Please design the screw of a small pitch actuator. It stands upright, half in oil and half in the sea. Zero is the top face of the rib that it passes through; up is positive.

An acetal nut, M8 x 1.25 and 16 mm high, works between -81 and -18 mm. From -12 to 1 mm the screw turns in a bronze bore of 8.1 mm, which must seal oil from water with a 5.5 x 1.5 O-ring. Two thrust bearings, 8 x 16 x 5 mm, fill 6 to 11 and 13.5 to 18.5 mm and must hold it both ways. The gearmotor above has a tang 1.96 mm thick, 3.4 mm wide and 5 mm long, whose root is at 27 mm. Below, a hole of 5.5 mm, from -89.5 to -99.5 mm, can steady the end.

It carries 147 N in use and 440 N in a jam, with 0.4 N m of torque. We build 12 a year.

Half of this part sits in sea water against plastic, so it is 316, turned from bar and passivated. The M8 thread runs from -88.5 to -15 mm, at least 3 mm past the nut at either end. Its lead angle is about 3°, well below the friction angle, so load can't turn it back.

A collar, 14 mm across and 2.5 mm thick, fills the gap between the two bearings and passes thrust to one or the other.

The O-ring's groove lies in the 8 mm journal, with a floor of 5.6 mm, and squeezes the cord by a sixth. This is the weakest section: 440 N gives 18 MPa and 0.4 N m about 12 MPa, so strength isn't the issue.

At the top a slot 2 mm wide and 5 mm deep takes the motor's tang. At the foot a plain tip, 4.9 mm across and 9 mm long, turns loosely in the steadying hole.

The model, in OpenSCAD:

```openscad
// Lead screw.

$fn = 96;

NOTCH_H = 170;
NOTCH_RIB_T = 12;
POCKET_Z = 7.5;
LEAD_SCREW_D = 8;
JOURNAL_D = 8.1;
TIP_D = 5;
TIP_L = 9;
RIB_TOP = NOTCH_H / 2 + NOTCH_RIB_T;
PITCH_BEARING = [8, 16, 5];  // an F8-16M thrust bearing of 5 kN each side of the screw's collar
PITCH_SEAT = 6;
SCREW_COLLAR = [14, 2.5];
SCREW_SEAL_Z = -3;

COLLAR_Z = PITCH_SEAT + PITCH_BEARING[2];
THRUST_TOP = COLLAR_Z + SCREW_COLLAR[1] + PITCH_BEARING[2];  // the gearmotor is screwed down onto the upper bearing until the screw has no end play
SCREW_FOOT = POCKET_Z + 1 - RIB_TOP;
SCREW_TOP = THRUST_TOP + 8;
TANG = [2, 5];

tip = TIP_D - 0.08;
seat = PITCH_BEARING[0];
collar = SCREW_COLLAR[0];
thickness = SCREW_COLLAR[1];

// The chamfered outer corners at the lower and upper end of a land, in rising order.
function lower_chamfer(d, z, c) = [[d / 2 - c, z], [d / 2, z + c]];
function upper_chamfer(d, z, c) = [[d / 2, z - c], [d / 2 - c, z]];

// The four corners of a groove, in rising order.
function groove(land, floor_d, middle, width) = [
    [land / 2, middle - width / 2],
    [floor_d / 2, middle - width / 2],
    [floor_d / 2, middle + width / 2],
    [land / 2, middle + width / 2]
];

// The half section of the turned piece: radius, place on the axis.
module half_section() {
    polygon([
        [0, SCREW_FOOT - TIP_L + sqrt(3)],
        [1, SCREW_FOOT - TIP_L],
        each lower_chamfer(tip, SCREW_FOOT - TIP_L, 0.3),
        [tip / 2, SCREW_FOOT],
        each lower_chamfer(LEAD_SCREW_D, SCREW_FOOT, 0.9),
        [LEAD_SCREW_D / 2, -NOTCH_RIB_T - 3],
        [6.3 / 2, -NOTCH_RIB_T - 3],
        [6.3 / 2, -NOTCH_RIB_T],
        [seat / 2, -NOTCH_RIB_T],
        each groove(seat, JOURNAL_D - 2.5, SCREW_SEAL_Z, 2),
        [seat / 2, COLLAR_Z],
        each lower_chamfer(collar, COLLAR_Z, 0.3),
        each upper_chamfer(collar, COLLAR_Z + thickness, 0.3),
        [seat / 2, COLLAR_Z + thickness],
        each upper_chamfer(seat, SCREW_TOP, 0.3),
        [0, SCREW_TOP]
    ]);
}

difference() {
    rotate_extrude() half_section();

    // takes the gearmotor's tang
    translate([0, 0, SCREW_TOP])
        cube([2 * seat, TANG[0], 2 * TANG[1]], center = true);
}
```
